Inside a robot joint, a wall is needed between motor and gear, to hold the motor shaft's fixed bearing.

Measure forward, toward the gear, from the housing shoulder that the part rests on:
- Housing: 110 H7 bore; the motor opening behind the shoulder is 94 mm across.
- The gear's clamping flange bears on the part at 4.5 mm, outside a 91 mm diameter. Twelve M4 screws on a 102 mm circle, first at 15°, pass through flange and part into the housing.
- Bearing, 30 × 42 × 7 mm, sealed on both sides: outer ring from 2 to 9 mm, held both ways against an estimated 320 N of thrust.
- A 33.6 mm shaft collar must pass through from behind.
- Between 34 and 60 mm diameter there is room forward to 25 mm.
- Gear grease must not reach the motor.

Yearly need: 3,000.

The bearing must be true to the housing bore, so the part is a turned disc of 6061-T6 with both diameters on one axis. It is 4.5 mm thick, to fill the space between shoulder and flange, and 109.97 mm across, to slide into the 110 H7 bore.

The bearing is longer than the disc is thick. A hub therefore reaches forward to 12.2 mm, inside the free room. The seat is 41.98 mm, a light press fit. A lip at the back with a 38 mm opening takes thrust toward the motor and lets the collar pass. A snap ring in a 1.6 mm groove takes thrust the other way. Beside that groove the hub's wall is 1.6 mm.

An O-ring groove, 0.8 mm deep, lies in the front face just inside the screw holes and seals against the gear's flange. In the middle, the bearing's own seals hold the grease back.

CAD program (build123d, mm):

```python
"""Large bearing plate. The housing shoulder is at Z = 52, and forward, toward the gear, is -Z."""

import math
from dataclasses import dataclass
from build123d import *

GEAR_FIT = 0.015
LEAD = 0.5
SEAT_PRESS = 0.008
STRETCH = 0.979
PIN_BACK = 4
CLEARANCE = {2: 2.2, 3: 3.4, 4: 4.5, 6: 6.6, 10: 11}


@dataclass(frozen=True)
class Size:
    """One size of joint. Z runs from the seam at the output toward the lid, X toward the branch."""

    name: str
    r: float  # outside radius at the seams
    belly: tuple  # widest radius, and its height
    lid_r: float
    axis_z: float  # height of the branch's axis
    branch: float  # from the joint's axis to the branch's seam
    rim: tuple  # height of the housing's rim: far side, middle, branch side
    lid_edge: tuple  # the same for the lid's lower edge
    ring: float  # width of the seam ring
    skirt: float  # where the housing begins
    neck_r: float  # the neck that holds the next piece under ring and band
    bore_r: float
    neck: float
    seat: float
    neck_screws: int
    neck_screw: float
    screw: int  # thread of the neck's and the gear's screws
    gear_r: float  # the gear and its bearing
    race_r: float
    spline_r: float
    cup_r: float
    gear_z: tuple  # circular spline's face, bearing's face, flexspline's flange, bearing plate, housing's shoulder
    gear_circle: float
    gear_screw: float
    output_circle: float
    output_screws: int
    output_screw: float
    seals: tuple  # bores of the O-rings at the output and at the bearing plate
    shaft_r: float
    shaft_ring: tuple  # thickness, width and groove depth of the snap ring that holds the wave generator: SW 30 or SW 25
    wave_stock: float  # of the wave spring behind the floating bearing
    rotor: tuple  # inside radius, outside radius, length
    stator: tuple  # outside radius, length
    lid_screws: tuple  # radius, count, first angle
    preload: tuple  # force and stock of the brake's wave spring
    board_r: float
    heat_block: tuple  # section of its bar

    @property
    def screw_z(self):
        return (self.ring + self.skirt) / 2

    @property
    def pin(self):
        """Diameter and length of the pin that clocks a spigot."""
        return self.screw, 2 * self.screw

    @property
    def slot_z(self):
        """The floor of that pin's slot."""
        return self.neck - PIN_BACK - self.pin[0] / 2 - 0.3

    @property
    def seal_stretch(self):
        """How much a gap band's radii grow as it goes onto its neck."""
        return round(SEAL_STRETCH * self.neck_r, 1)

    @property
    def band_bore(self):
        return round(STRETCH * self.neck_r, 1)

    @property
    def band_edge(self):
        return tuple(z + GASKET_FITTED for z in self.rim)

    @property
    def bearing_r(self):
        return self.shaft_r + BEARING_SECTION

    @property
    def room_r(self):
        return self.gear_r + 1

    @property
    def web(self):
        return self.gear_z[4] + 1 + self.stator[1]

    @property
    def deck(self):
        """The face that carries the brake's catch and the boards."""
        return self.web + WEB + POCKET

    @property
    def ledge(self):
        return self.deck + (LID_POST if self is LARGE else DRIVE_Z + BOARD + POSTS[2]) + WALL


LARGE = Size("Large", r=58, belly=(60.6, 66), lid_r=58.8, axis_z=79, branch=67, rim=(75, 114, 139.5), lid_edge=(97, 126, 143), ring=7.5, skirt=15.5,
             neck_r=55.5, bore_r=51.5, neck=17.5, seat=6, neck_screws=16, neck_screw=10, screw=4, gear_r=55, race_r=45.5, spline_r=42.5, cup_r=31.5,
             gear_z=(15, 22, 44, 47.5, 52), gear_circle=51, gear_screw=40, output_circle=38.5, output_screws=12, output_screw=25, seals=(67, 93),
             shaft_r=15, shaft_ring=(1.5, 2.3, 0.4), wave_stock=0.46, rotor=(17.5, 29.5, 21), stator=(47, 29),
             lid_screws=(52, 4, 45), preload=(170, 0.48), board_r=54, heat_block=(40, 20))
GEAR_SCREWS = 12
BEARING_WIDTH = 7
BEARING_SECTION = 6
SNAP_RING = 1.5
SNAP_GROOVE = 0.6
SNAP_LAND = 1.6
CLIP_PLAY = 0.1
CORD, GROOVE_WIDTH, GROOVE_DEPTH = 1, 1.5, 0.8
WALL, BOARD = 2.2, 1.6  # mouldings, circuit boards
SEAL_STRETCH = 0.011
GASKET_FITTED = 2
POSTS = (12, 8, 16)
LID_POST = 50
WEB = 4.5
POCKET = 7
ENCODER_Z = POSTS[0]
DRIVE_Z = ENCODER_Z + BOARD + POSTS[1]
UP = (Align.CENTER, Align.CENTER, Align.MIN)


def polar(r, angle):
    return r * math.cos(math.radians(angle)), r * math.sin(math.radians(angle))


def bolt_circle(r, count, first=0):
    return [polar(r, first + 360 * k / count) for k in range(count)]


def gear_holes(s):
    return bolt_circle(s.gear_circle, GEAR_SCREWS, 180 / GEAR_SCREWS)


def half_section(points):
    """A closed outline of (radius, height), to revolve about Z."""
    with BuildSketch(Plane.XZ) as sketch:
        with BuildLine():
            Polyline(*points, close=True)
        make_face()
    return sketch.sketch


def ring_section(r0, r1, z0, z1):
    return half_section([(r0, z0), (r1, z0), (r1, z1), (r0, z1)])


def groove_section(bore, z0, z1):
    r = (bore + CORD) / 2
    return ring_section(r - GROOVE_WIDTH / 2, r + GROOVE_WIDTH / 2, z0, z1)


def rear_bearing_z(s):
    return s.gear_z[4] - 2 - BEARING_WIDTH


def bearing_plate_outline(s):
    r, seat, shoulder, (face, top) = s.gear_r - GEAR_FIT, s.bearing_r - SEAT_PRESS, rear_bearing_z(s) + BEARING_WIDTH, s.gear_z[3:]
    low = snap_groove(s)[1] - SNAP_LAND
    return [(seat + LEAD, low), (seat + 2.2, low), (seat + 2.2, face), (r - LEAD, face), (r, face + LEAD), (r, top - LEAD), (r - LEAD, top),
            (seat - 2, top), (seat - 2, shoulder), (seat, shoulder), (seat, low + LEAD)]


def snap_groove(s):
    """Its radius and its two flanks."""
    return s.bearing_r + SNAP_GROOVE, rear_bearing_z(s) - SNAP_RING - CLIP_PLAY, rear_bearing_z(s)


s = LARGE

with BuildPart() as part:
    revolve(half_section(bearing_plate_outline(s)), Axis.Z)
    revolve(ring_section(0, *snap_groove(s)), Axis.Z, mode=Mode.SUBTRACT)
    revolve(groove_section(s.seals[1], s.gear_z[3], s.gear_z[3] + GROOVE_DEPTH), Axis.Z, mode=Mode.SUBTRACT)
    with Locations(gear_holes(s)):
        Cylinder(CLEARANCE[s.screw] / 2, s.deck, align=UP, mode=Mode.SUBTRACT)

result = part.part
```
